Fine spray on this drone comes from a spinning disc, two per machine, 240 a year. Please design the disc.

Datum: its upper face, on the spindle's axis. The spindle is 4 mm in diameter, comes from above and ends 13 mm below the datum. It has a 1.5 mm cross hole 9 mm below the datum. A fixed housing, 38 mm across, ends 2 mm above the datum. Liquid falls from it in a ring between the spindle and a 10 mm circle, at 0.3 L/min, and should leave the edge as even threads of drops.

Speed is up to 10,000 rpm, set by the pilot, and the motor gives 0.03 N m, or 0.06 N m at its peak. The disc meets spray mix all day, is rinsed at night and sometimes touches crop. Nothing limits its diameter below 80 mm.

Drop size follows rim speed, so I go to 70 mm: at 10,000 rpm the rim runs at 1,047 × 0.035 = 37 m/s. The spin stress is no more than 1,410 × 37² = 1.9 MPa, small for acetal, which is also light, takes up little water and turns cleanly.

Eighteen grooves, 1.5 mm wide and 1 mm deep, are milled from near the middle out through the edge. Each carries about 17 ml a minute and throws its own thread of drops. They begin just outside the ring where the liquid lands, so the flat middle can share it out first.

The plate is 5 mm thick at the hub and 4 mm near the rim, where a 1 mm chamfer ends it. The hub is 20 mm across and reaches 13 mm down, as far as the spindle. A 1.5 mm hole through it takes a spring pin, which both drives and carries the disc: the peak of 0.06 N m is only 15 N on each side of the spindle.

CAD program (CadQuery, mm):

```python
"""Atomizer disc."""

import cadquery as cq

SPINDLE_D = 4
DISC_D = 70
DISC_H = 13
DISC_HUB = 20
DISC_GROOVES = 18
DISC_GROOVE = (9, 1.5, 1)
DISC_PIN_D = 1.5
DISC_PIN_AT = -9
DISC_OUT = [(DISC_HUB / 2 - 1, -DISC_H), (DISC_HUB / 2, 1 - DISC_H), (DISC_HUB / 2, -5), (DISC_D / 2 - 1, -4), (DISC_D / 2, -3), (DISC_D / 2, 0)]
DISC_IN = [(SPINDLE_D / 2, -DISC_H), (SPINDLE_D / 2, 0)]

start, wide, deep = DISC_GROOVE
disc = (
    cq.Workplane("XZ")
    .polyline([*DISC_OUT, *reversed(DISC_IN)])
    .close()
    .revolve(360, (0, 0), (0, 1))
)
grooves = (
    cq.Workplane("XY")
    .polarArray(start + DISC_D / 4, 0, 360, DISC_GROOVES)
    .slot2D(DISC_D / 2 + wide, wide)  # each groove throws one thread of drops
    .extrude(-deep)
)
pin = (
    cq.Workplane("YZ", origin=(0, 0, DISC_PIN_AT))
    .circle(DISC_PIN_D / 2)
    .extrude(DISC_HUB, both=True)
)

result = disc.cut(grooves).cut(pin)
```
